- Socket contact for a plug-in surge cartridge.
- Datum: top of the brass bar it is laser-welded to, under the blade's mid-plane, mm. The bar is 8 wide and 1.5 thick.
- Blade: tinned copper, 6 × 1, comes straight down. Its tip stops at 2.5, and the lowest 1.5 is chamfered at the edges.
- The cartridge's plastic shroud stops at 8.9.
- Walls: 4.4 either side of centre along the blade's width; across its thickness, 3.5 on one side and 6.3 on the other.
- Grips the blade by itself and admits a cartridge that arrives slightly off line.
- One 40 kA surge, 8/20 µs (about 22,000 A²s), with only leakage current otherwise.
- −40 to +70 °C, many years plugged in, few changes.
- 600,000 a year.

Years of steady grip call for a spring alloy, so the clip is tinned phosphor bronze, 0.5 mm thick, cut from 6 mm strip and formed on a multi-slide without waste.

It is one strip bent into a flat foot and two leaves that lean in by 18° and meet the blade about 6.6 mm up. The foot gives the laser a flat to weld. Above the throat the lips flare out by 30° to catch a blade that is off line. They end about 0.5 mm under the shroud, and the blade runs about 4 mm past the throat.

The leaves are formed 2° further in than they sit on the blade. That is 0.23 mm at the throat, or roughly 15 N a leaf, still to be tested.

Both leaves carry current: 2 × 6 × 0.5 = 6 mm². The surge warms them by about 20 K. All bends have a 1 mm inside radius, two thicknesses, so that hard strip does not crack.

The model, in build123d:

```python
"""Socket clip. Drawn as it sits on the blade; at rest its leaves stand closer.
Z = 0 is the middle of the foot's thickness, 0.25 above the top of the bar."""

from math import cos, radians, sin, tan
from build123d import *

LEAF_T, LEAF_R, CLIP_H, CLIP_LIP, CLIP_LEAN, CLIP_FLARE = 0.5, 1, 6.5, 1.8, 18, 30
BLADE_T = 1
BLADE_W = 6


def polar(r, angle):
    return Vector(r * cos(radians(angle)), r * sin(radians(angle)))


def mirrored(half):
    return half + [(-u, v) for u, v in half[::-1]]


waist = BLADE_T / 2 + LEAF_T + LEAF_R - (LEAF_R + LEAF_T / 2) * (
    cos(radians(CLIP_FLARE - CLIP_LEAN) / 2) / cos(radians(CLIP_FLARE + CLIP_LEAN) / 2))
flare = polar(CLIP_LIP, 90 - CLIP_FLARE)
leaf = [(waist + CLIP_H * tan(radians(CLIP_LEAN)), 0), (waist, CLIP_H), (waist + flare.X, CLIP_H + flare.Y)]
CLIP_LINE = mirrored(leaf[::-1])[::-1]
plane = Plane.YZ
line = CLIP_LINE
thickness = LEAF_T
radius = LEAF_R
width = BLADE_W

with BuildPart() as part:
    with BuildLine(plane) as path:
        FilletPolyline(*line, radius=radius + thickness / 2)
    with BuildSketch(Plane(path.wire() @ 0, x_dir=plane.z_dir, z_dir=path.wire() % 0)):
        Rectangle(width, thickness)
    sweep(path=path.wire())

result = part.part
```
